The tambourine needs its jingles: thin metal discs that hang loose in pairs and clash when the frame is struck.

Each pair lies in a slot through the frame's wall, 43.5 mm long and 11 mm high with half-round ends. A vertical 2 mm pin passes through the middle of the slot and both discs. The two discs face each other rim to rim, and the pair should have about 5 mm of free lift. They must never jam on the pin or touch the slot's ends. Hands and damp air get at them. There are 28 in a tambourine, so 280,000 a year.

At 280,000 a year this is a press job: 0.5 mm DC01 steel, blanked and dished, then tumbled and barrel-plated with nickel.

Two discs must leave 5 mm of an 11 mm slot, so each may stand 3 mm high: 2.5 mm of dish plus the sheet. The rim is flat from about 31 mm out to 38 mm, and there the pair clashes. The centre is a flat crown, about 9 mm across, on which the lower disc rests, so its rim hangs free in the air.

The slot's round ends narrow towards the floor. At the height of the lower rim it is still about 41.7 mm long, which leaves nearly 2 mm at each end of the 38 mm disc. The 3 mm hole gives 1 mm of play on the pin, enough to rock and spin but less than would let the rim reach the ends.

CAD program (CadQuery, mm):

```python
"""Jingle."""

import cadquery as cq

JINGLE_D, JINGLE_T, JINGLE_RISE = 38, 0.5, 2.5
JINGLE_HOLE, JINGLE_CROWN_D, JINGLE_DOME_D = 3, 11, 29

half = (
    cq.Sketch()
    .polygon([
        (JINGLE_HOLE / 2, JINGLE_RISE),
        (JINGLE_CROWN_D / 2, JINGLE_RISE),
        (JINGLE_DOME_D / 2, 0),
        (JINGLE_D / 2, 0),
        (JINGLE_D / 2, JINGLE_T),
        (JINGLE_DOME_D / 2, JINGLE_T),
        (JINGLE_CROWN_D / 2, JINGLE_RISE + JINGLE_T),
        (JINGLE_HOLE / 2, JINGLE_RISE + JINGLE_T),
        (JINGLE_HOLE / 2, JINGLE_RISE),
    ])
    .vertices(cq.selectors.BoxSelector(
        (JINGLE_HOLE / 2 + 1, -1, -1),
        (JINGLE_DOME_D / 2 + 1, JINGLE_RISE + JINGLE_T + 1, 1),
    ))
    .fillet(8)
    .reset()
)

jingle = cq.Workplane("XZ").placeSketch(half).revolve(360, (0, 0, 0), (0, 1, 0))

result = jingle
```
